Dust must not pass round the paper filter in a robot vacuum's bin. The filter is a flat cassette, 80 mm wide, 41 mm high and 10 mm thick, and the owner lifts it out to clean it.

It drops between two guides in the bin. The gap at each side is 1.8 mm at the foot and grows to about 2.2 mm at the top, because the guides taper. Below, the cassette stands on two sills 2 mm above the bin's floor; between the sills is a clear space 7.2 mm wide. The floor's corners have a radius of about 1 mm. The bin lid's own gasket presses on the cassette's top edge and on whatever ends there.

Seal the remaining three sides, and have the seal come out with the filter. Plan for 200,000 a year.

Three sides in one piece leave no joints to leak, so the seal is a U. Its arms and foot are 3 mm wide. In the side gaps that is squeezed by 40% at the foot and about 25% at the top, so the taper of the guides is taken up. Under the cassette, 3 mm goes into 2 mm.

Soft closed-cell foam does this with little force, and the filter still pulls out by hand. It is 5 mm thick, half the cassette's depth, and so fits between the two sills. The U alone would stay behind in the bin when the cassette is lifted, so its inner edges are glued to the cassette's sides and foot, midway in their depth.

The arms end level with the cassette's top, where the lid's gasket closes them. The two outer corners at the foot are rounded by 2 mm to settle into the bin's rounded corners.

A flat outline of constant thickness is cut from sheet with a simple steel-rule die, far cheaper than a moulded seal.

The model, in build123d:

```python
"""Filter seal. Closed-cell foam round the sides and foot of the filter; the lid's gasket closes its ends."""

from build123d import *

DRAFT = 0.6
FILTER = (80, 10, 41)
FILTER_SEAL = (3, 5)


def shape(points, r=0):
    """A polygon, its corners rounded."""
    face = Face(Wire.make_polygon(points))
    face = face if face.normal_at().Z > 0 else Face(Wire.make_polygon(points[::-1]))
    return [face.fillet_2d(r, face.vertices()) if r else face]


def drawn(sketch, z0, z1, draft=DRAFT, on=Plane.XY):
    """The sketch extruded from z0 to z1, narrowing toward z1 by the draft."""
    solids = [Solid.extrude(face, (0, 0, z1 - z0)) for face in sketch]
    if draft:
        neutral = Plane((0, 0, 0), z_dir=(0, 0, z1 - z0))
        solids = [s.draft([f for f in s.faces() if abs(f.normal_at().Z) < 0.5], neutral, draft) for s in solids]
    return [s.moved(on.location * Location((0, 0, z0))) for s in solids]


def blend(r, *points):
    """Fillets the edges that pass nearest to the points."""
    fillet([min(edges(), key=lambda edge: edge.distance_to(point)) for point in points], r)


def pad(sketch, z0, z1, draft=DRAFT, on=Plane.XY):
    add(drawn(sketch, z0, z1, draft, on))


def prism(sketch, z0, z1, on=Plane.XY):
    pad(sketch, z0, z1, 0, on)


def filter_seal_outline():
    """Corners (x, y, radius) of a U, its foot toward +y."""
    (width, _, height), web = FILTER, FILTER_SEAL[0]
    x, y = width / 2, (height + web) / 2
    half = [(x, y - web, 0), (x, -y, 0), (x + web, -y, 0), (x + web, y, 2)]
    return half + [(-u, v, r) for u, v, r in half[::-1]]


with BuildPart() as seal:
    prism(shape([corner[:2] for corner in filter_seal_outline()]), 0, FILTER_SEAL[1])
    for x, y, r in filter(lambda corner: corner[2], filter_seal_outline()):
        blend(r, (x, y, FILTER_SEAL[1] / 2))

result = seal.part
```
